- Floor of an outdoor resistor cabinet; it closes the welded body and lets cooling air in.
- Datum: middle of the body's front face; x right, y back, mm.
- Welded to side walls (inner faces x = ±398.5), sill (back face y = 1.5) and rear wall (inner face y = 748.5). The side walls' laps fill the rear corners beyond x = ±375, from y = 747.
- Stands on two feet whose flanges cover x = ±177 to ±235. M12 bolts at x = ±206, y = 21, 80, 670 and 729.
- Cable entries: M40 gland at (-97, 78); grommet for a 104 hole at (83, 78).
- A 120 kg resistor stands on two cross rails. Their ends lie on rails along x = ±348 to ±384; between x = ±344 their legs rest on the floor, at y = 233 to 236 and 433 to 436.
- At least 0.10 m² of open air inlet, clear of feet and of the rails' legs; no opening may pass a 12 mm finger.
- Rain and damp, no paint. 200 a year.

The air inlet takes up much of the rear half of this sheet. It is flat 304, 2 mm thick, laser cut, so 266 slots need no tooling.

Slots 6 mm wide keep fingers out. Between the feet lie 200 of them, 66 mm long; outside the feet lie 66 more, 84 mm long. Together they open 0.078 + 0.033 = 0.11 m². All sit towards the rear, clear of the cable entries.

The sheet is 797 mm wide, to the side walls' inner faces. At the back it narrows to 749 mm, so that it reaches the rear wall between the laps with 0.5 mm to spare at each side.

The bolt holes are 14 mm for M12. The end bolts lie about 20 mm from sill and rear wall, which stiffen the sheet there. The resistor's cross rails rest on the floor above the feet, and at their ends on rails about 15 mm from the side walls, so its weight bends the floor little.

The model, in CadQuery:

```python
"""Floor."""

import cadquery as cq

WIDTH = 800
DEPTH = 750
WALL_T = 1.5
DECK_T = 2
SMALL_R = 2
FOOT_BOLT_X, FOOT_BOLT_IN, END_BOLT_IN = 206, 80, 21  # the end bolts lead the wind's uplift into sill and rear wall
FOOT_BOLT_YS = (END_BOLT_IN, FOOT_BOLT_IN, DEPTH - FOOT_BOLT_IN, DEPTH - END_BOLT_IN)
REAR_LAP, LAP_GAP = 25, 0.5  # the side walls' laps on the rear wall, and the floor's gap to them
INLET_SLOT, INLET_PITCH, INLET_COUNT, INLET_Y = (66, 6), (8.5, 72), (40, 5), 543  # between the feet, 0.078 m2
SIDE_INLET_SLOT, SIDE_INLETS, SIDE_INLET_X, SIDE_INLET_Y = (84, 6), 33, 288, 584  # and outside them, 0.033 m2
ENTRY_Y, CONDUIT_X, GROMMET_X, GROMMET_HOLE, GLAND_HOLE = 78, -97, 83, 104, 40.4
CLEAR = {4: 4.5, 6: 6.6, 8: 9, 10: 11, 12: 14, 16: 17.5}  # clearance holes

floor = (
    cq.Workplane("XY", origin=(0, (DEPTH - WALL_T) / 2, 0))
    .rect(WIDTH - 2 * WALL_T, DEPTH - 3 * WALL_T)
    .extrude(DECK_T)
    .edges("|Z")
    .fillet(SMALL_R)
)
rear_edge = (  # out to the rear wall, between the side walls' laps
    cq.Workplane("XY", origin=(0, DEPTH - 2 * WALL_T, 0))
    .rect(WIDTH - 2 * (REAR_LAP + LAP_GAP), 2 * WALL_T)
    .extrude(DECK_T)
)
holes = (
    cq.Workplane("XY")
    .pushPoints([(s * FOOT_BOLT_X, y) for s in (-1, 1) for y in FOOT_BOLT_YS])
    .circle(CLEAR[12] / 2)
    .pushPoints([(CONDUIT_X, ENTRY_Y)])  # gland hole M40
    .circle(GLAND_HOLE / 2)
    .pushPoints([(GROMMET_X, ENTRY_Y)])
    .circle(GROMMET_HOLE / 2)
    .extrude(DECK_T)
)
inlets = (
    cq.Workplane("XY", origin=(0, INLET_Y, 0))
    .rarray(*INLET_PITCH, *INLET_COUNT)
    .slot2D(*INLET_SLOT, angle=90)
    .extrude(DECK_T)
)
side_inlets = (
    cq.Workplane("XY", origin=(0, SIDE_INLET_Y, 0))
    .rarray(2 * SIDE_INLET_X, INLET_PITCH[0], 2, SIDE_INLETS)
    .slot2D(*SIDE_INLET_SLOT)
    .extrude(DECK_T)
)

result = floor.union(rear_edge).cut(holes).cut(inlets).cut(side_inlets)
```
